- Ninety of these are needed a year. Each braces one face of a short truss section, in the towers and in the arms that carry the wheels.
- It joins two parallel round chords of aluminium 6061-T6, 50.8 mm in diameter with 2 mm walls, 240 mm between centres.
- Its axis meets the two chord axes at points 340 mm apart along the chords.
- The worst load comes from a wheel: 600 N upward, shared by two faces that slope at 60 degrees. Each face carries 350 N across its chords.
- The truss stands outdoors and is wetted by spray.

Over 340 mm along and 240 mm across, the brace is 416 mm between chord axes and meets them at 35 degrees. The 350 N across the face becomes 350 / sin 35° = 610 N along the tube.

A 17.46 x 1.5 mm tube of 6061-T6 carries this at 8 MPa. Buckling is the other risk: with pinned ends it would give way at π² × 69,000 × 2,417 / 416² = 9.5 kN, so the slender tube is safe.

The piece is sawn from stock, then notched at both ends along the slanted chord axes. The two notches are parallel, so it can be turned end for end in the welding jig. Their radius of 25.45 mm leaves 0.05 mm round the chord for a tight TIG weld. A 3 mm hole in one wall vents the tube while the second end is closed. Left open, it lets in rain and spray that can't drain: in a tower, half the tube lies below the hole. So it is closed with a drop of polyurethane sealant once the welds have cooled.

The part in OpenSCAD (millimetres):

```openscad
// Long diagonal.

$fn = 96;

SIDE = 240;  // between chord centres
CHORD_D = 50.8;
CHORD_R = CHORD_D / 2;
BRACE_D = 17.462;
BRACE_WALL = 1.5;
NOTCH_R = CHORD_R + 0.05;
VENT_D = 3;  // closed with polyurethane sealant after welding
LONG_RUN = 340;
eps = 0.01;

run = LONG_RUN;
length = norm([run, SIDE]);

module tube() {
    rotate([90, 0, 90])
        linear_extrude(length, center = true)
            difference() {
                circle(d = BRACE_D);
                circle(r = BRACE_D / 2 - BRACE_WALL);
            }
}

module notch() {
    rotate([0, atan2(run, SIDE), 0])
        cylinder(r = NOTCH_R, h = SIDE, center = true, $fn = 192);
}

module vent() {
    translate([0, BRACE_D / 2 + eps, 0])
        rotate([90, 0, 0])
            cylinder(d = VENT_D, h = BRACE_D / 2 + eps);
}

difference() {
    tube();
    for (end = [-1, 1])
        translate([end * length / 2, 0, 0])
            notch();
    vent();
}
```
